Background: in a leg's universal joint, a fork swings on a pin through a cross shaft. Positions are measured along the pin from the middle of the shaft's eye.
- The shaft's eye has a 17 mm bore and reaches from −19 to 19.
- Loose spacers fill 19 to 25 on each side.
- Tapered roller bearings sit in the fork's ears. Their cones, 17 bore and 26 outside at the outer face, reach from 25 to 37 on each side.
- At one end come a 1 mm tab washer and a slotted nut M17 × 1, 5 thick. The washer's inner tab is 3.8 wide and reaches in to a radius of 7.
- The spacers are faced to suit, which sets the bearings' preload. The nut clamps cones, spacers and eye together while the other end is held with a spanner.
- The leg pushes and pulls with up to 7.5 kN at the middle.
- The pin must come out for repair. 240 a year.

At 7.5 kN each bearing takes 3,750 N. Its tapered rollers put the load's centre about 3.5 mm inside the cone's outer face, 33.5 mm from the middle, while the eye spreads the load over 38 mm. The moment is 3,750 × (33.5 − 9.5) = 90 N m. On a 17 mm shank (482 mm³) that is 187 MPa, and it reverses, so I choose 42CrMo4.

The pin is turned from bar and its shank ground to a push fit in cones and eye, so it can be driven out again. A 3 mm centre hole is drilled in the threaded end.

The head is 5 mm thick, 24 mm across and milled to a 21 mm hexagon. It bears on the cone alone and takes a spanner while the nut is drawn up. The thread runs from 37 to 45, enough for washer and nut.

A slot 4 mm wide and 1.7 mm deep takes the washer's tab. It runs to 35, inside the cone, so the tab lies in its full width.

CAD program (CadQuery, mm):

```python
"""Fork pin."""

import math

import cadquery as cq

DRILL_POINT = 140
FORK_W = 74
PIN_D, PIN_HEAD_D, PIN_HEAD_T, PIN_FLATS, PIN_END = 17, 24, 5, 21, 45  # ground h5: a push fit in the cones and the shaft's eye
TAB_W = 4
TAB_R = 7
PIN_CENTRE = 3


def make_fork_pin():
    hexagon = cq.Workplane("XY").polygon(6, PIN_FLATS / math.cos(math.pi / 6)).extrude(PIN_END, both=True)
    tab_slot = (
        cq.Workplane("YZ", origin=(TAB_R - 0.2, 0, PIN_END))
        .slot2D(2 * (PIN_END - FORK_W / 2) + TAB_W, TAB_W, 90)
        .extrude(TAB_W)
    )
    point = PIN_CENTRE / 2 / math.tan(math.radians(DRILL_POINT / 2))
    centre_hole = (
        cq.Workplane("XZ", origin=(0, 0, PIN_END))
        .polyline([(0, 0), (PIN_CENTRE / 2, 0), (PIN_CENTRE / 2, -PIN_CENTRE), (0, -PIN_CENTRE - point)])
        .close()
        .revolve(360, (0, 0, 0), (0, 1, 0))
    )
    return (
        cq.Workplane("XY", origin=(0, 0, -FORK_W / 2 - PIN_HEAD_T))
        .circle(PIN_HEAD_D / 2)
        .extrude(PIN_HEAD_T)
        .faces(">Z")
        .workplane()
        .circle(PIN_D / 2)
        .extrude(FORK_W / 2 + PIN_END)
        .faces("<Z or >Z")
        .edges()
        .chamfer(1)
        .intersect(hexagon)
        .cut(tab_slot)
        .cut(centre_hole)
    )


result = make_fork_pin()
```
